At the front post, this piece joins a rack rail to the pins and latch that hold it. Take x from the post's back face, y outward from the shelf's inboard face, z from the unit's middle hole. Three pins stand at y 9.3, at z 0 and ±15.875. A channel's web begins at x 35 with its inner face at y 3 and 35 mm flat; its rivets are at x 42 and 54, z ±10. A shelf rivet passes at z 0, at x 51 or 42.5 depending on the hand. The sliding member must stop at x 60. A latch lever rests with its outer face at y 1.7. The lever's pivot carrier, 7 mm wide, needs a seat at y 10.5, centred on x 20. A 4.4 mm spring runs from x 8.5, y 0.2 to x 18, y 10.5. Loads are 148 N downward, and 8 N·m sideways at x 42. 40,000 a year.

Lever, pivot carrier and channel each need a face at a different depth, so the bracket is one pressed strip that steps between them. An end wall lies on the post. Then come a head at y 1.7 that stops the lever, a seat at 10.5 between two 60 degree steps, and a tongue at 3 that lies in the channel.

The material is S355 in a cold-forming grade, 2.5 mm thick, zinc plated. The tongue is 35 mm high. Three rivet holes near x 42 leave it 23.3 mm³, so 8 N·m gives about 340 MPa of 355. It ends at x 60, where its edge stops the slider.

An opening of 13.5 × 6 mm through head, ramp and seat lets the spring pass. The three 4.2 mm pin holes in the wall are pierced after forming, so the bend doesn't shift them. Two middle holes in the tongue suit either hand's shelf rivet.

The part in OpenSCAD (millimetres):

```openscad
/* Front bracket. */

$fn = 96;

PIN_PITCH = 31.75;
RACK_HOLES = 465.1;
ROOM = 444.5;  // between the left and the right shelf's beads, which stand RAISED inboard of y 0
SPAN = 595;  // over the brackets' end walls, closed
T = 1.5;  // sheet of shelf, channels and levers
CORNER = 1;  // punched corners
RAISED = 1;
RIVETS_X = [51, 174, 294.5, 415, 552.5];
RIVET_HOLE = 4.2;
PLAY = 0.2;
INNER_START = 60;
BRACKET_T = 2.5;
BRACKET_R = 2;
BRACKET_H = 43;
HEAD_END = 16.8;
FRONT_NECK = 41;
RAMP_X = 9;
SEAT_END = 25.5;
STEP = 60;  // the latch's seat lies between two steps of this angle
HEAD_Y = T + PLAY;
WALL_END = 17;
SEAT_Y = 10.5;
FRONT_TONGUE_Y = 2 * T;
FRONT_TONGUE = [32, 35];
TONGUE_RIVET_Z = 10;
TONGUE_RIVETS = [for (x = [42, 54], side = [-1, 1]) [x, side * TONGUE_RIVET_Z]];
FIRST_RIVETS = [[RIVETS_X[0], 0], [SPAN - RIVETS_X[4], 0]];  // the left or the right shelf's first rivet passes through the tongue too
GATE_START = 7;  // the latch spring passes through here
GATE_END = 20.5;
GATE_H = 6;
PIN_Y = (RACK_HOLES - ROOM) / 2 - RAISED;
eps = 0.01;

function reversed(list) = [for (i = [len(list) - 1 : -1 : 0]) list[i]];

// An outline from its upper half.
function both_sides(half) = concat(half, [for (p = reversed(half)) [p[0], -p[1]]]);

// Middle line of a bracket: end wall, head, ramp, seat, step and tongue.
function bracket_line(tongue_y) =
    let (
        run = 1 / tan(STEP),
        wall = BRACKET_T / 2,
        head = HEAD_Y + BRACKET_T / 2,
        seat = SEAT_Y + BRACKET_T / 2,
        tongue = tongue_y + BRACKET_T / 2
    )
    [[wall, WALL_END], [wall, head], [RAMP_X, head], [RAMP_X + (seat - head) * run, seat], [SEAT_END, seat],
     [SEAT_END + (seat - tongue) * run, tongue], [INNER_START + eps, tongue]];

// Upper half of a bracket's outline.
function bracket_half(neck, tongue) =
    let (start = tongue[0], height = tongue[1])
    [[-T, BRACKET_H / 2], [HEAD_END, BRACKET_H / 2], [HEAD_END + T, neck / 2], [start, neck / 2],
     [start + (neck - height) / 2, height / 2], [INNER_START, height / 2]];

// Unit vector to the left of a heading.
function normal(heading) = [-sin(heading), cos(heading)];

// A line with its corners bent to radius r, shifted to its left by d.
function bent(line, r, d) =
    let (
        last = len(line) - 1,
        headings = [for (i = [0 : last - 1])
            atan2(line[i + 1][1] - line[i][1], line[i + 1][0] - line[i][0])]
    )
    concat(
        [line[0] + d * normal(headings[0])],
        [for (i = [1 : last - 1])
            let (
                turn = headings[i] - headings[i - 1],
                side = sign(turn),
                n0 = normal(headings[i - 1]),
                n1 = normal(headings[i]),
                centre = line[i] + side * r * (n0 + n1) / (1 + n0 * n1),
                steps = round(abs(turn) * $fn / 360)
            )
            for (j = [0 : steps])
                centre + (d - side * r) * normal(headings[i - 1] + turn * j / steps)],
        [line[last] + d * normal(headings[last - 1])]
    );

tongue_y = FRONT_TONGUE_Y;
neck = FRONT_NECK;
tongue = FRONT_TONGUE;
rivets = concat(TONGUE_RIVETS, FIRST_RIVETS);

// Extrudes a drawing in x and z through the bracket's whole depth.
module through_y() {
    translate([0, WALL_END + eps, 0])
        rotate([90, 0, 0])
            linear_extrude(WALL_END + 2 * eps)
                children();
}

module outline() {
    through_y()
        offset(r = CORNER) offset(delta = -CORNER)
            offset(r = -CORNER) offset(delta = CORNER)
                difference() {
                    polygon(both_sides(bracket_half(neck, tongue)));
                    translate([(GATE_START + GATE_END) / 2, 0])
                        square([GATE_END - GATE_START, GATE_H], center = true);
                }
}

module rivet_holes() {
    through_y()
        for (p = rivets)
            translate(p) circle(d = RIVET_HOLE);
}

module pin_holes() {
    for (i = [-1, 0, 1])
        translate([-eps, PIN_Y, i * PIN_PITCH / 2])
            rotate([0, 90, 0])
                cylinder(d = RIVET_HOLE, h = BRACKET_T + 2 * eps);
}

// Rounds the end wall's two free corners.
module wall_corners() {
    for (side = [0, 1])
        mirror([0, 0, side])
            translate([-eps, WALL_END - CORNER, BRACKET_H / 2 - CORNER])
                rotate([90, 0, 90])
                    linear_extrude(BRACKET_T + 2 * eps)
                        difference() {
                            square(CORNER + 2 * eps);
                            circle(r = CORNER);
                        }
}

module bent_sheet() {
    middle = bracket_line(tongue_y);
    r = BRACKET_R + BRACKET_T / 2;
    linear_extrude(BRACKET_H + 2 * eps, center = true)
        polygon(concat(bent(middle, r, BRACKET_T / 2), reversed(bent(middle, r, -BRACKET_T / 2))));
}

module body() {
    difference() {
        intersection() {
            bent_sheet();
            outline();
        }
        wall_corners();
        rivet_holes();
        pin_holes();
    }
}

body();
```
